A survey drone's battery is changed by hand in the field. This piece carries it inside the body.

Heights count from the tray's underside, x and y from the body's axis.

1. Battery: 91 (x) x 206 (y) x 66 mm, 2.7 kg, on 2 mm of foam, with 5 mm foam at each end. Two 20 mm straps go round it at y = ±62.
2. Landing: 120 N down, and a third of that sideways.
3. Four slender M3 columns at (±56, ±32) hold it up, but must not take side load.
4. The frame's walls face it at both ends in y. Their M3 threads, at x = ±16 and height 10.4, have seats at y = ±109.2.
5. A power socket with an 18 x 48 mm flange stands up through it at x = -88. The tray must lift out without moving the socket.
6. 200 a year.

One sheet can be bed and end stops together, so I cut it from 1 mm 5052-H32 and fold up both ends. The stops are 48 mm wide and 28 high. Screws hold their outer faces on the frame's threaded seats, so side load goes straight into the frame and the columns carry only weight.

Once they are screwed up there are 216.4 mm between the stops, which takes the battery and its two foams with 0.4 mm to spare.

The frame's seats are 218.4 mm apart. A tray of just that length has no play there, and one folded slightly long jams on its way in or out. So each stop is folded 0.5 mm short of its seats, its outer face at y = ±108.7, and the tray measures 217.4 mm over both. The screws then draw the stops out onto their seats, which gives the battery and its foams their room again.

For that the sheet gives at its bends. At 195 MPa its 48 mm yield right through at 2340 N mm, which over the 8.4 mm from bend to screw is 280 N, or 140 N a screw, and an M3 holds that easily. One end screwed up alone would pull the tray sideways against the columns. So the stops' four screws are tightened by turns, both ends alike, and the columns' screws only after them. The stops keep a slight set, but the bends stay clear of the seats, so the tray still lifts out.

The bed is 106 mm wide under the battery, with wings out to the columns and round the socket. The socket's opening is 0.4 mm larger than its flange on every side, so the tray lifts off over it. Strap slots of 3 x 22 mm lie just outside the battery's flanks and pull the straps down close to it. Six windows of 32 x 42 mm lighten the middle, where the foam bridges them.

CAD program (CadQuery, mm):

```python
"""Battery tray."""

import cadquery as cq

M3_CLEAR = 3.4
CUT_PLAY = 0.4  # round a tab or a body that passes through a cut plate
PLATE_T = 2
HULL_WALL = 0.8
BELLY = (56, 66)  # width and height of the ellipse of the body's lower skin
BELLY_Z = -BELLY[1]
FRAME_R = 135
FRAME_BOX = (50, 60)
FRAME_IN = FRAME_R - FRAME_BOX[0] / 2
RIVET_NUT_HEAD = (7, 0.8)
FLOOR_T = 0.8
FLOOR_Z = BELLY_Z + HULL_WALL
FLOOR_TOP = FLOOR_Z + FLOOR_T
COLUMN_PITCH = (112, 64)
DECK_SPACER = 30
TRAY_SPACER = 25
DECK_Z = FLOOR_TOP + DECK_SPACER
DECK_TOP = DECK_Z + PLATE_T
TRAY_Z = DECK_TOP + TRAY_SPACER
TRAY_T, TRAY_W = 1, 106
BATTERY = (91, 206, 66)
STOP_PLAY = 0.5  # from each stop to its seats, until its screws draw it out
TRAY_STOP_Y, TRAY_STOP_W, TRAY_STOP_H = FRAME_IN - RIVET_NUT_HEAD[1] - STOP_PLAY, 48, 28  # the stops are screwed to the frame, which so carries the battery
STOP_SCREWS = [(s * 16, 3) for s in (1, -1)]  # along a side of the frame, and height from the plane of the arms, where the tray's underside is at TRAY_Z
STRAP_Y = 62
STRAP_W = 20
MAIN_PLUG_X = -88
MAIN_FLANGE = (18, 48, 6)


def grid(dx, dy):
    return [(sx * dx / 2, sy * dy / 2) for sx, sy in ((1, 1), (-1, 1), (-1, -1), (1, -1))]


COLUMNS = grid(*COLUMN_PITCH)


def tray_bed():
    """The tray's bed, wings and holes, with tongues that run out to the bends of its end stops."""
    length = 2 * (TRAY_STOP_Y - 2 * TRAY_T)
    bed = (
        cq.Workplane("XY")
        .rect(TRAY_W, 2 * STRAP_Y + STRAP_W + 16)
        .extrude(TRAY_T)
        .union(cq.Workplane("XY").rect(COLUMN_PITCH[0] + 12, COLUMN_PITCH[1] + 14).extrude(TRAY_T))
        .union(
            cq.Workplane("XY")
            .center((MAIN_PLUG_X - 14) / 2, 0)
            .rect(-MAIN_PLUG_X + 14, MAIN_FLANGE[1] + 10)
            .extrude(TRAY_T)
        )
        .union(cq.Workplane("XY").rect(TRAY_STOP_W, length).extrude(TRAY_T))
        .edges("|Z")
        .filter(lambda e: abs(e.Center().y) < length / 2 - 1)
        .fillet(4)
    )
    windows = cq.Workplane("XY").rarray(40, 50, 2, 3).rect(32, 42).extrude(TRAY_T).edges("|Z").fillet(6)
    strap_slots = (
        cq.Workplane("XY")
        .rarray(BATTERY[0] + 3, 2 * STRAP_Y, 2, 2)
        .rect(3, STRAP_W + 2)
        .extrude(TRAY_T)
        .edges("|Z")
        .fillet(1)
    )
    plug = (
        cq.Workplane("XY")
        .center(MAIN_PLUG_X, 0)
        .rect(MAIN_FLANGE[0] + 2 * CUT_PLAY, MAIN_FLANGE[1] + 2 * CUT_PLAY)
        .extrude(TRAY_T)
        .edges("|Z")
        .fillet(3)
    )
    screws = cq.Workplane("XY").pushPoints(COLUMNS).circle(M3_CLEAR / 2).extrude(TRAY_T)
    return bed.cut(windows).cut(strap_slots).cut(plug).cut(screws)


def tray_stop():
    """A wall along x, bent up from the bed at a radius of one thickness. Its outer face is at TRAY_STOP_Y."""
    bend = (
        cq.Workplane("XZ", origin=(0, TRAY_STOP_Y - 2 * TRAY_T, 0))
        .center(0, TRAY_T / 2)
        .rect(TRAY_STOP_W, TRAY_T)
        .revolve(90, (0, 1.5 * TRAY_T, 0), (1, 1.5 * TRAY_T, 0))
    )
    wall = (
        cq.Workplane("XZ", origin=(0, TRAY_STOP_Y, 0))
        .center(0, TRAY_STOP_H / 2 + TRAY_T)
        .rect(TRAY_STOP_W, TRAY_STOP_H - 2 * TRAY_T)
        .extrude(TRAY_T)
        .edges("|Y and >Z")
        .fillet(3)
    )
    screws = (
        cq.Workplane("XZ", origin=(0, TRAY_STOP_Y, 0))
        .pushPoints([(x, z - TRAY_Z) for x, z in STOP_SCREWS])
        .circle(M3_CLEAR / 2)
        .extrude(TRAY_T)
    )
    return wall.cut(screws).union(bend)


stop = tray_stop()
result = tray_bed().union(stop).union(stop.mirror("XZ"))
```
